In a rabbit cage the toilet is a plastic pan. This part covers it, so that the animal feels hidden and litter stays in.

Datum: the pan's flat seat, z up, centre of the pan.
- Pan outline, at its foot 60 mm below the seat: a 274 mm square with corners rounded to 94 mm, and to 165 mm at the front corner, where the animal enters. The seat's edge is 2.1 mm in from this outline.
- Inside the seat the pan's wall rises 5.5 mm in from the outline, leaning inward at 13 degrees, to z = 104 at the back and z = 10 at the front.
- At both side corners, 155 mm from the centre, a 12 mm wide nib stands out from that wall between z = 5 and 14.5. Its catching edge is at z = 6, 5 mm in from the outline, and its underside slopes down from there to z = 5 at the wall.
- Clear entrance at least 130 mm wide and, at its middle, 130 mm high above the pan's front wall.
- Room above: 250 mm.
- The owner wants to see inside, and lifts it off by hand.
- An animal may lean on it with 50 N.
- Urine, washing. 20,000 a year.

The hood follows the pan's outline, 3 mm in, and leans at the same 13 degrees as the wall inside it. It drops over that wall with about 0.5 mm to spare and centres itself. It is 176 mm high, with a 48 mm radius round the top. The entrance's outer edge is still sharp as drawn, about 60 degrees at its sides, and must be rounded to 1 mm before the hood is made.

I injection mould it in clear PP, 2 mm thick, with the sprue in the middle of the top. The lean frees it from a straight-pull mould.

The arched entrance is 154 mm wide above its slightly flared foot and 150 mm high. Less the pan's 10 mm front wall, 140 mm stays clear. A 4 mm wide bead stiffens its edge.

Each nib clicks into a 16 x 16 mm window that starts 5 mm above the seat. There the hood's inner face is 6.15 mm in from the outline, so 1.1 mm of the nib catches; the nib's underside is at z = 5.26 over that face, which leaves 0.26 mm of play. The pull that lifts the hood off is to be tested. Over 16 mm the wall leans 3.7 mm, more than its thickness, so the two mould halves can meet through the window without a slide. How it bears 50 N is to be tested.

CAD program (CadQuery, mm):

```python
"""Hood."""

from math import hypot, sqrt
import cadquery as cq

HOUSE_WALL, HOUSE_LEAN = 2, 13
PAN_SIDE, PAN_R, PAN_FRONT_R = 274, 94, 165
HOOD_H, HOOD_R, ENTRANCE_W, ENTRANCE_H = 176, 48, 154, 150
PAN_HALF = PAN_SIDE / sqrt(2) - PAN_R * (sqrt(2) - 1)  # from the middle to a side corner
WINDOW = 16
WINDOW_Z = 5


def house_outline(inset):
    return (
        cq.Sketch()
        .rect(PAN_SIDE - 2 * inset, PAN_SIDE - 2 * inset, angle=45)
        .vertices(">Y or <X or >X")
        .fillet(PAN_R - inset)
        .reset()
        .vertices("<Y")
        .fillet(PAN_FRONT_R - inset)
        .reset()
    )


def hood_body(inset):
    return (
        cq.Workplane("XY")
        .placeSketch(house_outline(3 + inset))
        .extrude(HOOD_H - inset, taper=HOUSE_LEAN)
        .faces(">Z")
        .edges()
        .fillet(HOOD_R - inset)
    )


def entrance(margin):
    x, z = ENTRANCE_W / 2 + margin, ENTRANCE_H + margin
    side_z = z - x - 8  # where the sides end and the crown begins
    reach = x * 0.6 / hypot(4, side_z)
    pull_x, pull_z = x - 4 * reach, side_z + side_z * reach  # carries the side's slope into the crown
    outline = (
        cq.Workplane("XZ")
        .moveTo(-x - 4, 0)
        .lineTo(-x, side_z)
        .bezier([(-pull_x, pull_z), (-x * 0.55, z), (0, z)], includeCurrent=True)
        .bezier([(x * 0.55, z), (pull_x, pull_z), (x, side_z)], includeCurrent=True)
        .lineTo(x + 4, 0)
        .close()
    )
    # one smooth crown edge, so that the tunnel has a single crown face
    face = cq.Face.makeFromWires(outline.val()).clean()
    return cq.Workplane("XZ").add(face).extrude(PAN_SIDE)


def hood_outside():
    """The dome with the bead round its entrance."""
    return hood_body(0).union(hood_body(-1).intersect(entrance(4)))


def windows():
    """A bar across the house that opens a window in each side corner."""
    return (
        cq.Workplane("XY", origin=(0, 0, WINDOW_Z))
        .box(2 * PAN_HALF, WINDOW, WINDOW, centered=(True, True, False))
    )


hood = (
    hood_outside()
    .cut(hood_body(HOUSE_WALL))
    .cut(entrance(0))
    .cut(windows())
)

result = hood
```
